Two air regulators have to stand beside the connector box at the foot of a sack-handling robot, knobs facing sideways, away from the box. Each is 52 square and 44 deep with a round bonnet 42 across and a 36 mm knob that ends 122 out, weighs 0.29 kg, and is held by two M5 × 50 screws through its body, 38 by 38 apart on a diagonal.

Measure from the box's right-hand edge as you face its flat back, at its mid-height, with plus upward. That edge is where the box is widest, 135 from its middle; draft leaves the flat back itself 2 short of it. Two M6 threads lie 25 in from that edge, at +25 and −60 along it. Cable sockets begin 37 in from the edge. A screw head, 13 across and 8 high, sits 15 in at −105 and must stay reachable.

Expect somebody to push a knob with 100 N. The mill is indoors and dusty. We build 300 a year.

An angle does this: a foot on the box's back and a wall just outside its side. It is laser-cut from 6 mm S235, bent once at an inner radius of 6, tapped and zinc-plated. No tooling is needed.

The foot reaches 35 in from the box's edge, 2 short of the sockets. Its two 6.6 holes match the M6 threads.

The wall stands 100 out from the box's back and carries the regulators' middles 58 out from it, 136 apart, which leaves 84 between their bodies for a hand. The second regulator hangs beyond the foot. The foot ends 6.5 short of the screw head at −105 and the wall passes 8.5 beside it, so a key still reaches that screw.

The M5 screws go straight into threads in the wall, so no nuts are needed behind it. A push of 100 N across a knob's end, 122 out, gives 12.2 N m at the bend; over 134 × 6² / 6 = 804 mm³ that averages 15 MPa.

CAD program (build123d, mm):

```python
"""Regulator bracket.

X runs up from the box's mid-height, Y inward from the wall's outer face, which is 6 outside the box's edge, and Z out from the box's flat back.
"""

import math
from typing import NamedTuple
from build123d import *

LEAD = 0.8
PITCH = {3: 0.5, 4: 0.7, 5: 0.8, 6: 1, 8: 1.25, 10: 1.5, 12: 1.75, 16: 2, 20: 2.5}
CLEAR = {3: 3.4, 4: 4.5, 5: 5.5, 6: 6.6, 8: 9, 10: 11, 12: 13.5, 16: 17.5, 20: 22}
GROOVE_W = 4
BOX_W = 270
REGULATOR_AT = [(8, 58), (-128, 58)]


def polar(r, angle):
    return r * math.cos(math.radians(angle)), r * math.sin(math.radians(angle))


def quad(x, y):
    return [(x, y), (-x, y), (-x, -y), (x, -y)]


def up(z, x=0, y=0):
    return Plane((x, y, z), (1, 0, 0), (0, 0, 1))


def near(y, x=0, z=0):
    return Plane((x, y, z), (1, 0, 0), (0, -1, 0))


def outline(corners):
    """A face through corners (x, y) or (x, y, radius)."""
    points, spans = [Vector(*c[:2]) for c in corners], []
    for k, (corner, p) in enumerate(zip(corners, points)):
        a, b = (points[k - 1] - p).normalized(), (points[(k + 1) % len(points)] - p).normalized()
        r, half = corner[2] if len(corner) > 2 else 0, math.radians(a.get_angle(b)) / 2
        spans.append((p + a * (r / math.tan(half)), p + (a + b).normalized() * (r / math.sin(half) - r), p + b * (r / math.tan(half))) if r else (p,))
    return closed(spans)


def belt(wheels):
    """The face inside a belt laid anticlockwise round wheels (x, y, radius); a negative radius presses it inward."""
    normals = []
    for (x0, y0, r0), (x1, y1, r1) in zip(wheels, (*wheels[1:], wheels[0])):
        normals.append(math.degrees(math.atan2(y1 - y0, x1 - x0) - math.acos((r0 - r1) / math.hypot(x1 - x0, y1 - y0))))
    spans = []
    for k, (x, y, r) in enumerate(wheels):
        sweep = (normals[k] - normals[k - 1]) % math.copysign(360, r)
        spans.append([Vector(x, y) + Vector(*polar(r, normals[k - 1] + sweep * f)) for f in (0, 0.5, 1)])
    return closed(spans)


def closed(spans):
    edges = []
    for span, following in zip(spans, (*spans[1:], spans[0])):
        if len(span) > 1:
            edges.append(Edge.make_three_point_arc(*span))
        if (following[0] - span[-1]).length > 1e-6:
            edges.append(Edge.make_line(span[-1], following[0]))
    face = Face(Wire(edges))
    return face if face.normal_at().Z > 0 else -face


def oblong(length, width, radius=0, x=0, y=0):
    return outline([(x + u, y + v, radius) for u, v in quad(length / 2, width / 2)])


def disc(d, x=0, y=0):
    return Face(Wire.make_circle(d / 2, up(0, x, y)))


def track(wheels, grow=0.0):
    """The face inside an O-ring's centre line, which runs round one wheel or several."""
    grown = [(x, y, r + grow) for x, y, r in wheels]
    return belt(grown) if len(grown) > 1 else disc(2 * grown[0][2], *grown[0][:2])


def pad(face, z0, z1, on=Plane.XY, mode=Mode.ADD, taper=0):
    """Extrudes a face from z0 to z1 above a plane."""
    return extrude(on.offset(z0) * face, amount=abs(z1 - z0), dir=on.z_dir * math.copysign(1, z1 - z0), taper=taper, mode=mode)


CENTRE = [(0, 0)]


class Cut(NamedTuple):
    """A machined feature: it goes depth into a face at each point, and clears what stands up to stock above that face."""
    name: str
    kind: str
    face: Plane
    size: object
    depth: float
    at: list = CENTRE
    stock: float = 0
    pitch: float = 0
    root: float = 0


def tapped(name, face, m, depth, at=CENTRE, pitch=0):
    return Cut(name, "tap", face, m, depth, at, 0, pitch or PITCH[m])


def cutter(cut):
    """The room that one such feature leaves, below the XY plane."""
    top, z = cut.stock, -cut.depth
    if cut.kind in ("land", "flank"):  # an oblong: cut for its floor, or for its wall on +X
        room = Solid.extrude(Pos(0, 0, z) * oblong(*cut.size), (0, 0, top - z))
        return room.fillet(cut.root, room.edges().group_by(Axis.Z)[0]) if cut.root else room
    if cut.kind in ("boss", "back"):  # a ring: round a spigot, or behind a flange
        return Solid.extrude(Pos(0, 0, z) * (disc(cut.size[1]) - disc(cut.size[0])), (0, 0, top - z))
    if cut.kind == "groove":
        return Solid.extrude(track(cut.size, GROOVE_W / 2) - track(cut.size, -GROOVE_W / 2), (0, 0, z))
    r, point = cut.size / 2, math.tan(math.radians(20))
    if cut.kind == "tap":
        core, floor = r - cut.pitch / 2, z - 2 * cut.pitch
        wall = [(r, top), (r, z), (core, z), (core, floor), (0, floor - core * point)]
    elif cut.kind == "seat" and not top:
        wall = [(r + LEAD, top), (r, -LEAD), (r, z), (0, z)]
    else:
        wall = [(r, top), (r, z), (0, z - r * point * (cut.kind == "drill"))]
    return Solid.revolve(Plane.XZ * outline([(0, top), *wall]), 360, Axis.Z)


def places(face, at=CENTRE, lift=0):
    return [face.location * Pos(x, y, lift) for x, y in at]


def machine(cuts):
    """Faces and seats one by one, then the holes of each kind together."""
    kinds = ("sink", "drill", "tap", "ream")
    for batch in [[cut] for cut in cuts if cut.kind not in kinds] + [[cut for cut in cuts if cut.kind == kind] for kind in kinds]:
        if batch:
            add([place * room for cut, room in zip(batch, map(cutter, batch)) for place in places(cut.face, cut.at)], mode=Mode.SUBTRACT, clean=False)


REGULATOR_FOOT = [(110, 25), (110, -60)]


def fold(flap, thickness, on=Plane.XY):
    edge = Plane(on.location * flap.place)
    line = Axis(edge.offset(2 * thickness).origin, -edge.x_dir)
    revolve(edge.location * (Plane.XZ * oblong(flap.length, thickness, x=flap.length / 2, y=thickness / 2)), line, flap.angle)
    add(Solid.extrude(edge * flap.face, edge.z_dir * thickness).rotate(line, flap.angle))


class Angle(NamedTuple):
    """An angle bracket, bent along X at an inner radius of one thickness: the foot lies on XY, the wall stands on XZ."""
    thickness: float
    span: tuple
    foot: Face
    wall: Face
    flaps: tuple = ()


def legs(sheet):
    flat = oblong(2000, 1000, y=500 + 2 * sheet.thickness)
    return (sheet.foot & flat).faces()[0], (sheet.wall & flat).faces()[0]


def pierced(face, m, at):
    return face - [disc(CLEAR[m], *p) for p in at]


SHEET_T = 6
REGULATOR_SCREWS = [(x + side * 19, y - side * 19) for x, y in REGULATOR_AT for side in (1, -1)]
REGULATOR_BRACKET_CUTS = [tapped("regulator screws", near(0), 5, SHEET_T + 3, REGULATOR_SCREWS)]


def regulator_bracket_sheet():
    wall = outline([(-92, 0), (42, 0), (42, 100, 8), (-160, 100, 8), (-160, 24, 8), (-92, 24, 4)])
    return Angle(SHEET_T, (-92, 42), pierced(oblong(134, 82, 4, -25), 6, [(y, BOX_W / 2 + SHEET_T - x) for x, y in REGULATOR_FOOT]), wall)


sheet = regulator_bracket_sheet()
cuts = REGULATOR_BRACKET_CUTS

t, (foot, wall) = sheet.thickness, legs(sheet)
with BuildPart() as piece:
    pad(foot, 0, t)
    pad(wall, -t, 0, Plane.XZ)
    pad(((disc(4 * t, 2 * t, 2 * t) - disc(2 * t, 2 * t, 2 * t)) & oblong(4 * t, 4 * t)).faces()[0], *sheet.span, Plane.YZ)
    for flap in sheet.flaps:
        fold(flap, t, Plane.XZ.offset(-t))
    machine(cuts)

result = piece.part
```
